A rubber ring seals each piston of the pipette in the mouth of its cylinder. We need the part that keeps the ring in and squeezed by 10 to 30%, and that labs can take off to change it.

Heights are from the cylinder's rim. The pocket is 4.6 mm across and 5 mm deep; the ring is 2.5 mm high and lies at its bottom. Outside, the cylinder is 6.8 mm across at the rim. At 5.7 mm down, a square ledge steps in from 6.7 to 5.8 mm. The piston, 1.5 mm across, slides through the middle.

Cylinders stand at 9 mm pitch in a slot of the frame, 7 mm from front to back, which reaches from 7 mm below the rim to 1.02 mm above it. The frame's front half closes over them. Someone leaning on the tips pushes each cylinder up with 10 N, and this part passes that to the slot's roof. Twelve per pipette make 60,000 a year.

Two jobs meet here: squeezing the ring and passing 10 N to the frame. I keep them apart. A 1 mm flange lies on the cylinder's rim and fills the slot's height to 0.02 mm, so the 10 N goes straight through it and never through the arms.

A plug reaches 3 mm into the 5 mm pocket. It leaves 2 mm for the 2.5 mm ring, a squeeze of a fifth. The hole through it is 1.8 mm at the top and 1.7 mm at the bottom, which leaves the piston at least 0.1 mm a side.

Two arms snap under the ledge, so no tool or screw is needed to fit it. Each is 0.8 mm thick and springs out 0.4 mm over 5.7 mm. That strains it by 1.5 × 0.8 × 0.4 / 5.7² = 1.5%, which acetal takes again and again when seals are changed.

Across the arms it measures 8.5 mm, which leaves 0.5 mm to the next one. The flange is 6.9 mm from front to back, so the 7 mm slot keeps it from turning. Its upper edges at front and back are bevelled 0.5 mm to lead it into the slot.

The model, in OpenSCAD:

```openscad
// Retainer.

$fn = 96;
eps = 0.01;

DRAFT = 0.6;
PISTON_D = 1.5;
SEAL_Z = 34;
CYLINDER_L = 39;
CUP_R = 3.4;
POCKET_R = 2.3;
POCKET_H = 2;
RETAINER_SIZE = [6.4, 6.9];
RETAINER_LIP = 1;
LEAD_IN = 0.5;
BARB_R = 3;
BARB_Z = 33.3;
ARM_T = 0.8;
ARM_W = 3;

plug = CYLINDER_L - SEAL_Z - POCKET_H;
r = POCKET_R - 0.06;
arm = CUP_R + 0.05;
barb = BARB_Z - CYLINDER_L - 0.02;
top = RETAINER_LIP - 0.1;

// A round hole along Z, d across at start, that narrows down toward end.
module peg_hole(d, start, end, draft = DRAFT) {
    h = start - end;
    translate([0, 0, end - eps])
        cylinder(h = h + 2 * eps,
                 r1 = d / 2 - (h + eps) * tan(draft),
                 r2 = d / 2 + eps * tan(draft));
}

module half_clip() {
    polygon([
        [0, 0], [arm, 0], [arm, barb], [BARB_R, barb], [BARB_R, barb - 0.2],
        [arm + 0.1, barb - 1.15], [arm + ARM_T, barb - 1.15],
        [arm + ARM_T, top], [0, top]
    ]);
}

module arms() {
    rotate([90, 0, 0])
        linear_extrude(ARM_W, center = true) {
            half_clip();
            mirror([1, 0]) half_clip();
        }
}

// the frame's slot keys it
module lip() {
    y = RETAINER_SIZE[1] / 2;
    rotate([90, 0, 90])
        linear_extrude(RETAINER_SIZE[0], center = true)
            polygon([
                [-y, 0], [y, 0], [y, RETAINER_LIP - LEAD_IN],
                [y - LEAD_IN, RETAINER_LIP], [LEAD_IN - y, RETAINER_LIP],
                [-y, RETAINER_LIP - LEAD_IN]
            ]);
}

module plug_body() {
    rotate_extrude()
        polygon([[0, -plug], [r - 0.1, -plug], [r, 0.3 - plug], [r, eps], [0, eps]]);
}

difference() {
    union() {
        arms();
        lip();
        plug_body();
    }
    peg_hole(PISTON_D + 0.3, RETAINER_LIP, -plug);
}
```
